This line carries oil between a saw's deck and the port that opens its vise cylinder. Both ends are fixed to the machine and don't move against each other.

Datum: the tube seat in the deck's elbow; x to the right, y to the rear, z up.
- The second elbow's seat is at x 74, y -154, z 63 mm. Both elbows open to the left.
- Each takes 10 mm tube with a cutting ring; the nut covers 14 mm of tube and must slide back.
- The cylinder's square head has its rear face at y -170 and ends at x 73; its tie rods run on to the left and stay in front of that face.
- A filler cap stands behind the deck's elbow, from y 41 on.
- Stay within 130 mm to the left of the datum, over the base.
- Oil at up to 35 bar and 6.2 l/min; chips and coolant fall on it.
- 400 a year.

Both elbows face the same way, so the line has to go out, across and back. Two right-angle bends do that: 61 mm to the left, a sloping leg of 166 mm that covers the offset in y and z together, and 135 mm back to the right. Splitting the offset into a level and an upright leg would need a third bend.

Steel tube of 10 x 1 mm suits the elbows. At 35 bar its wall carries 3.5 x 8 / 2 = 14 MPa, and the oil runs at 2 m/s. Since nothing moves, a rigid pipe serves, and chips can't chafe it as they would a hose.

With a bend radius of 30 mm, the shortest straight end is 31 mm: 14 for the nut and 17 to slide it back. The last leg runs 11 mm behind the line of the cylinder's head. Zinc plating keeps the coolant off the steel.

CAD program (FreeCAD, mm):

```python
"""Release pipe."""

import FreeCAD as App
import Part
from FreeCAD import Vector

RIGHT = Vector(1, 0, 0)
LEFT = Vector(-1, 0, 0)
BACK = Vector(0, 1, 0)
UP = Vector(0, 0, 1)
OIL_WAYS = {"release": (-495, 365)}
SOCKET_Z = (503, 533)
RELEASE_PIPE_X = -570
TUBE_SEAT = 14
ELBOW_OUT = 16
AXIS_Y = 150
BED_X = (-390, 358)
VISE_Z = 612


def aimed(point, way):
    """The place whose z runs along way."""
    x_dir = RIGHT if abs(way.x) < 1e-9 else BACK
    return App.Placement(Vector(*point), App.Rotation(x_dir, way.cross(x_dir), way, "ZXY"))


def pointing(at, toward):
    """The same place, turned about its z until its x looks that way."""
    z_dir = at.Rotation.multVec(UP)
    return App.Placement(at.Base, App.Rotation(toward, z_dir.cross(toward), z_dir, "ZXY"))


VISE = aimed((BED_X[0], AXIS_Y, VISE_Z), LEFT)
VISE_PORTS = {"release": aimed((45, 0, 31), RIGHT)}
RELEASE_ELBOWS = [pointing(at, LEFT) for at in (aimed((*OIL_WAYS["release"], SOCKET_Z[1]), UP), VISE * VISE_PORTS["release"])]
RELEASE_START, RELEASE_END = [at.multVec(Vector(TUBE_SEAT, 0, ELBOW_OUT)) for at in RELEASE_ELBOWS]

d, wall, radius = 10, 1, 30
points = [
    point - RELEASE_START
    for point in (
        RELEASE_START,
        Vector(RELEASE_PIPE_X, RELEASE_START.y, RELEASE_START.z),
        Vector(RELEASE_PIPE_X, RELEASE_END.y, RELEASE_END.z),
        RELEASE_END,
    )
]

# Straight runs joined by arcs; both bends are right angles
edges = []
start = points[0]
for before, corner, after in zip(points, points[1:], points[2:]):
    back = (before - corner).normalize()
    ahead = (after - corner).normalize()
    bend_start = corner + back * radius
    bend_end = corner + ahead * radius
    centre = corner + (back + ahead) * radius
    bend_middle = centre - (back + ahead).normalize() * radius
    edges.append(Part.LineSegment(start, bend_start).toShape())
    edges.append(Part.Arc(bend_start, bend_middle, bend_end).toShape())
    start = bend_end
edges.append(Part.LineSegment(start, points[-1]).toShape())
path = Part.Wire(edges)


def swept(r):
    """A solid round bar of radius r along the path."""
    profile = Part.Wire([Part.Circle(points[0], points[1] - points[0], r).toShape()])
    return path.makePipeShell([profile], True, False)


result = swept(d / 2).cut(swept(d / 2 - wall))
Part.show(result)
```
